A robot's wrist is driven by a toothed belt. This part carries the belt's motor and lets the belt be tensioned. Datum: the motor's axis, with x toward the driven pulley.

- Motor, below the part: 50 mm pilot, 3 mm high; four M5 screws on a 70 mm circle at 45°, coming up through its 7 mm flange.
- Support: a floor on both sides of a well 72 mm long and 66 mm wide. M5 threads at x = −3 and 24, y = ±39.
- Adjustment: at least ±2 mm along x. An M4 screw pulls from behind, along y = 0, 4 mm above the floor.
- Room: within 48 mm of the axis behind it, and ±48 mm in y ahead. The pulley starts 9 mm above the floor.
- Belt pull: 200 N at the motor's peak.
- 300 a year.

Thickness comes first. The pulley starts 9 mm above the floor, so I use 8 mm plate and keep 1 mm of air. An M5×14 motor screw then has 7 mm of thread, and the M4 tension thread fits in the edge at mid-thickness.

The plate is 6061-T6, laser-cut, then bored, slotted and tapped, and left bare. It is 90 mm wide, so it rests 12 mm on each side of the 66 mm well. Its rear corners are cut back to a 54 mm wide end, because the room behind the motor is round and the plate must still move backward there.

The four slots are 6 by 10 mm, which gives an M5 screw ±2.5 mm of travel. The 50 mm bore goes right through and centres the motor. Between it and the rear edge stay 9 mm of metal for the tension thread.

The part in build123d (millimetres):

```python
"""J5 motor plate."""

import math
from typing import NamedTuple
from build123d import *

class Flat(NamedTuple):
    """A faced pad, w by h with corners r; a spigot of that diameter is left standing."""
    face: Plane
    w: float
    h: float
    r: float
    spigot: float = 0


class Bore(NamedTuple):
    """Steps (diameter, depth from the face, FIT or FREE), the widest first. A fit has a lead-in."""
    face: Plane
    steps: list


class Pocket(NamedTuple):
    face: Plane
    w: float
    h: float
    r: float
    depth: float


class Groove(NamedTuple):
    """An O-ring's groove in a face: its centre line is a circle, a slot with that much between its centres, or a square with those corners."""
    face: Plane
    d: float
    straight: float = 0
    corner: float = 0


class Holes(NamedTuple):
    """kind: drilled, reamed, tapped (blind) or tapped through. seat: a counterbore (diameter, height) above the face."""
    face: Plane
    spots: list
    d: float
    depth: float
    kind: str = "drilled"
    seat: tuple = ()
    pitch: float = 0  # of a fine thread


FIT = True
CENTRE = [(0, 0)]
WAYS = {"+X": (1, 0, 0), "-X": (-1, 0, 0), "+Y": (0, 1, 0), "-Y": (0, -1, 0), "+Z": (0, 0, 1), "-Z": (0, 0, -1)}


def facing(way, x=0, y=0, z=0):
    return Plane((x, y, z), x_dir=WAYS["+Y" if "X" in way else "+X"], z_dir=WAYS[way])


def polar(radius, angle):
    return radius * math.cos(math.radians(angle)), radius * math.sin(math.radians(angle))


def circle_of(count, pcd, start=None):
    return [polar(pcd / 2, (180 / count if start is None else start) + 360 * k / count) for k in range(count)]


STOCK = 3
LEAD_IN = 0.5
PITCH = {3: 0.5, 4: 0.7, 5: 0.8, 6: 1, 8: 1.25, 10: 1.5, 12: 1.75, 16: 2, 20: 2.5, 24: 3}
GROOVE_W = 2.5
GROOVE_H = 1.6


class Servo(NamedTuple):
    """Flange face at z = 0, shaft toward +z."""
    frame: float
    corner_d: float
    flange_t: float
    body_l: float
    brake: tuple  # diameter, length
    encoder: tuple  # width, length
    pilot: tuple  # diameter, height
    pcd: float
    bolt: int
    shaft: tuple  # diameter, length
    key: tuple  # DIN 6885: width, height over the shaft
    end_thread: int
    seat: float  # of the shaft's shoulder
    seal: float  # bore of the O-ring under the flange


SERVO_60 = Servo(60, 80, 7, 82, (52, 32), (42, 22), (50, 3), 70, 5, (14, 30), (5, 2), 5, 4, 53)
J5_PLATE_END, J5_PLATE_BACK, J5_PLATE_T = 36, -34, 8
J5_PLATE = [(J5_PLATE_END, -45, 4), (J5_PLATE_END, 45, 4), (-12, 45, 6), (J5_PLATE_BACK, 27, 6), (J5_PLATE_BACK, -27, 6), (-12, -45, 6)]
J5_SLOTS, J5_SLOT_L = [(-3, 39), (24, 39), (24, -39), (-3, -39)], 10
J5_PLATE_CUTS = {
    "motor pilot": Bore(facing("-Z"), [(SERVO_60.pilot[0], J5_PLATE_T, FIT)]),
    "motor screws": Holes(facing("-Z"), circle_of(4, SERVO_60.pcd), 5, J5_PLATE_T, "tapped through"),
    "tension screw": Holes(facing("-X", J5_PLATE_BACK, z=J5_PLATE_T / 2), CENTRE, 4, 10, "tapped through"),
    **{f"slot {k + 1}": Pocket(facing("-Z", *spot), J5_SLOT_L, 6, 3, J5_PLATE_T + 0.5) for k, spot in enumerate(J5_SLOTS)},
}


def outline(points, on=Plane.XY):
    """A closed outline through points (x, y) or (x, y, corner radius)."""
    with BuildSketch(on, mode=Mode.PRIVATE) as sketch:
        Polygon(*[p[:2] for p in points], align=None)
        for x, y, radius in (p for p in points if len(p) == 3):
            fillet(sketch.vertices().sort_by_distance((x, y, 0))[0], radius)
    return sketch.sketch


def rounded(w, h, r, on=Plane.XY):
    """A rectangle with round corners; a slot or circle where they meet."""
    with BuildSketch(on, mode=Mode.PRIVATE) as sketch:
        if 2 * r >= max(w, h):
            Circle(r)
        elif 2 * r >= min(w, h):
            SlotOverall(max(w, h), min(w, h), rotation=0 if w > h else 90)
        else:
            RectangleRounded(w, h, r)
    return sketch.sketch


def turned(profile, on=Plane.XY, mode=Mode.ADD):
    """Revolves a profile of (radius, height) about the z axis of a plane."""
    return revolve(outline(profile, Plane(on.origin, on.x_dir, -on.y_dir)), Axis(on.origin, on.z_dir), mode=mode)


def rods(d, start, end, on=Plane.XY, spots=CENTRE, mode=Mode.ADD):
    """Cylinders along the z axis of a plane."""
    with BuildSketch(on.offset(start), mode=Mode.PRIVATE) as sketch:
        with Locations(*spots):
            Circle(d / 2)
    extrude(sketch.sketch, end - start, dir=on.z_dir, mode=mode)


def bored(d, start, end, on=Plane.XY, spots=CENTRE):
    rods(d, start, end, on, spots, Mode.SUBTRACT)


def drill_depth(holes):
    """How far the drill's full diameter goes."""
    return holes.depth + {"tapped": 3 * PITCH.get(holes.d, 0), "reamed": 1}.get(holes.kind, 0)


def groove_outline(groove, wider=0):
    d = groove.d + wider
    return rounded(d, d + groove.straight, (groove.corner or groove.d / 2) + wider / 2, groove.face)


def machine(cuts):
    """Cuts the machined features into the part that is being built."""
    for cut in cuts.values():
        if isinstance(cut, Flat) and cut.spigot:
            r = cut.spigot / 2
            turned([(r, 0), (cut.r + 1, 0), (cut.r + 1, STOCK + 1), (r - LEAD_IN - 1, STOCK + 1), (r, STOCK - LEAD_IN)], cut.face, Mode.SUBTRACT)
        elif isinstance(cut, Flat):
            extrude(rounded(cut.w + 2, cut.h + 2, cut.r + 1, cut.face), STOCK + 1, dir=cut.face.z_dir, mode=Mode.SUBTRACT)
        elif isinstance(cut, Pocket):
            extrude(rounded(cut.w, cut.h, cut.r, cut.face), cut.depth, dir=-cut.face.z_dir, mode=Mode.SUBTRACT)
        elif isinstance(cut, Groove):
            extrude(groove_outline(cut, GROOVE_W) - groove_outline(cut, -GROOVE_W), GROOVE_H, dir=-cut.face.z_dir, mode=Mode.SUBTRACT)
        elif isinstance(cut, Bore):
            profile, top = [(0, 0)], 0
            for d, depth, fit in cut.steps:
                profile += [(d / 2 + LEAD_IN, -top), (d / 2, -top - LEAD_IN)] if fit else [(d / 2, -top)]
                profile, top = profile + [(d / 2, -depth)], depth
            turned(profile + [(0, -top)], cut.face, Mode.SUBTRACT)
        else:
            if cut.seat:
                bored(cut.seat[0], 0, cut.seat[1], cut.face, cut.spots)
            bored(cut.d, -cut.depth, 0, cut.face, cut.spots)
            if cut.kind == "tapped":
                bored(cut.d - PITCH[cut.d], -drill_depth(cut), 0, cut.face, cut.spots)
            if cut.kind == "reamed":
                bored(cut.d - 0.2, -drill_depth(cut), 0, cut.face, cut.spots)


with BuildPart() as part:
    extrude(outline(J5_PLATE), J5_PLATE_T, dir=(0, 0, 1))
    machine(J5_PLATE_CUTS)

result = part.part
```
